- Job: joins the two end frames of a knock-down patio table along one side and carries half its top. 20,000 a year.
- Datum: the rail's centre; x along it, y to the table's inside, z up.
- Legs: 80 wide along x and 20 thick (y ±10), with flat faces at x = ±470 and the frame's upper face at z = 40. The rail should match their width and thickness.
- A steel bracket on each leg reaches 30 mm into the rail, filling y -7.5 to 8.5 and z -38.5 to 37.5. It has two M6 threads at x = ±451: one facing +y at z = 0, one facing down at y = 0.5.
- Top: three tabs on the inner face at x = -385, 0 and 385, z = -19, each held by an M6 x 15 bolt from inside. The top slides down past this face.
- Loads: 250 N downwards from a hand at mid-length; up to 820 N lengthwise on the sideways bolt at one end.
- Outdoors. No heads on the outer or upper face. The owner assembles it without fitting.

To match the legs and slide over the brackets, the rail is 80 x 20 tube, 940 mm long, in 6063-T6. A 1.5 mm wall leaves a 77 x 17 bore, 1 mm more than the bracket each way. Bending is slight: 250 N at mid-length gives about 11 MPa.

The end bolts matter more. 820 N on a 6 mm bolt in a 1.5 mm wall is 91 MPa of bearing, acceptable in unwelded T6. Their 7 mm holes are at x = ±450.6, 0.4 mm inside the threads. With the powder coat on, the hole edges bear on the bolts and hold the rail against the leg.

The tab bolts need more thread than the wall offers, so three 9.2 mm holes with 10.2 mm countersinks take flush rivet nuts. A 5 mm drain lies 10 mm past each bracket.

The rail is sawn square and drilled in a jig that gauges from each end. The pattern is symmetric, so the same rail serves both sides.

The model, in CadQuery:

```python
"""Rail. Lies along x, with its inner wall to +y."""

import cadquery as cq

LENGTH = 1100
HEIGHT = 412
TUBE_W, TUBE_T = 80, 20
TUBE_WALL = 1.5
EDGE_R = 1  # outside corners of all extrusions
RAIL_L = LENGTH - 2 * TUBE_W
RAIL_Z = HEIGHT - TUBE_W / 2
NUT_HEAD_D = 10
COAT_ROOM = 0.2  # on a diameter, for the powder coat
NUT_HOLE, NUT_SINK, SINK_ANGLE = 9 + COAT_ROOM, NUT_HEAD_D + COAT_ROOM, 90  # 9 +0.1 once coated
WIDE_HOLE = 7
SLAT_T = 12
BEARER_H = 25
BEARER_PITCH = 385  # also the pitch of tabs and rail nuts
BEARER_Z = HEIGHT - SLAT_T - BEARER_H / 2
TAB_DROP = 22
TAB_Z = BEARER_Z - BEARER_H / 2 - TAB_DROP
TAB_XS = (-BEARER_PITCH, 0, BEARER_PITCH)
BRACKET_REACH = 30
BRACKET_PLAY = 1
BRACKET_Y = BRACKET_PLAY / 2  # inward of the rail's axis, so that the bracket lies on the inner wall
CORNER_BOLT_X = 19
DRAW = 0.4  # offset of the rail's holes: once coated, their edges bear on the bolts, which hold the rail's end against the leg
CORNER_X = RAIL_L / 2 - CORNER_BOLT_X
RAIL_HOLE_X = CORNER_X - DRAW
RAIL_DRAIN_D, RAIL_DRAIN_X = 5, RAIL_L / 2 - BRACKET_REACH - 10  # just past each bracket


def tube(plane, w, h, wall, length):
    """Rectangular tube, centred on the plane."""
    profile = (
        cq.Sketch()
        .rect(w, h)
        .vertices()
        .fillet(EDGE_R)
        .reset()
        .rect(w - 2 * wall, h - 2 * wall, mode="s")
    )
    return cq.Workplane(plane).workplane(offset=-length / 2).placeSketch(profile).extrude(length)


# local y points down on the inner wall
inner = cq.Workplane(cq.Plane(origin=(0, TUBE_T / 2, 0), xDir=(1, 0, 0), normal=(0, 1, 0)))
under = cq.Workplane(cq.Plane(origin=(0, BRACKET_Y, -TUBE_W / 2), xDir=(1, 0, 0), normal=(0, 0, -1)))

rail = tube("YZ", TUBE_T, TUBE_W, TUBE_WALL, RAIL_L)
for wall in (inner, under):
    rail = (
        rail.copyWorkplane(wall)
        .pushPoints([(-RAIL_HOLE_X, 0), (RAIL_HOLE_X, 0)])
        .hole(WIDE_HOLE, TUBE_WALL)  # corner bolts
    )
rail = (
    rail.copyWorkplane(under)
    .pushPoints([(-RAIL_DRAIN_X, 0), (RAIL_DRAIN_X, 0)])
    .hole(RAIL_DRAIN_D, TUBE_WALL)  # drains
    .copyWorkplane(inner)
    .pushPoints([(x, RAIL_Z - TAB_Z) for x in TAB_XS])
    .cskHole(NUT_HOLE, NUT_SINK, SINK_ANGLE, TUBE_WALL)  # rivet nuts
)

result = rail
```
